- Purpose: close the opening in a truck's side through which its battery slides out. The battery has its own fixings and doesn't lean on this part.
- Opening: 178 wide, 435 high, in a flat steel side plate 10 thick that can be drilled and tapped.
- Datum: the opening's edges. Behind the plate, cross walls 12 thick are welded on from 5 mm beyond each upright edge. The top of a floor 10 thick lies level with the lower edge.
- Room outside: another bracket starts 62 above the opening.
- Use: opened a few times a year with hand tools; kicked and scraped daily.
- It must stand out as little as possible.
- One per truck, 200 a year.

This is a flat cover, laser-cut from 3 mm S235 and powder coated. At 3 mm it takes kicks without a folded rim, which would stand out further and catch.

The screws go above and below the opening. At the sides, the cross walls begin 5 mm out, so threads there would run into the walls and their welds. The plate therefore laps only 12 at the sides, but 32 at top and bottom, and measures 202 x 499.

Four M6 screws stand 21 outside the opening, 66 either side of its middle. That puts the lower pair just under the battery floor, and leaves 11 mm from each hole's centre to the hatch's edge. The side plate is thick enough to hold the threads itself, so no nuts can fall into the battery space. Holes are 6.6, and the corners are rounded to 8.

The part in CadQuery (millimetres):

```python
"""Battery hatch, drawn where it sits on the truck: y runs along the truck and z up.

The opening's edges are at y = 267 and 445 and at z = 160 and 595. The side plate's outer face is x = 0, and the hatch stands out toward +x.
"""

import cadquery as cq

SIDES = (-1, 1)
CLEAR = {3: 3.4, 4: 4.5, 5: 5.5, 6: 6.6, 8: 9, 10: 11, 12: 13.5, 16: 17.5}  # ISO 273 medium
WALL_Y = 250
WALL_T = 12
BULKHEAD_Y = 450
FLOOR_Z, FLOOR_T = 150, 10
BATTERY_Y = (WALL_Y + WALL_T + BULKHEAD_Y) / 2
HATCH, HATCH_LAP, HATCH_T = (267, 445, FLOOR_Z + FLOOR_T, 595), (12, 32), 3  # the battery slides out through the far side plate
HATCH_SCREWS = [(BATTERY_Y + k * 66, z) for k in SIDES for z in (HATCH[2] - 21, HATCH[3] + 21)]

hatch = (
    cq.Workplane("YZ")
    .center((HATCH[0] + HATCH[1]) / 2, (HATCH[2] + HATCH[3]) / 2)
    .rect(HATCH[1] - HATCH[0] + 2 * HATCH_LAP[0], HATCH[3] - HATCH[2] + 2 * HATCH_LAP[1])
    .extrude(HATCH_T)
    .edges("|X")
    .fillet(8)
)
screw_holes = cq.Workplane("YZ").pushPoints(HATCH_SCREWS).circle(CLEAR[6] / 2).extrude(HATCH_T)

result = hatch.cut(screw_holes)
```
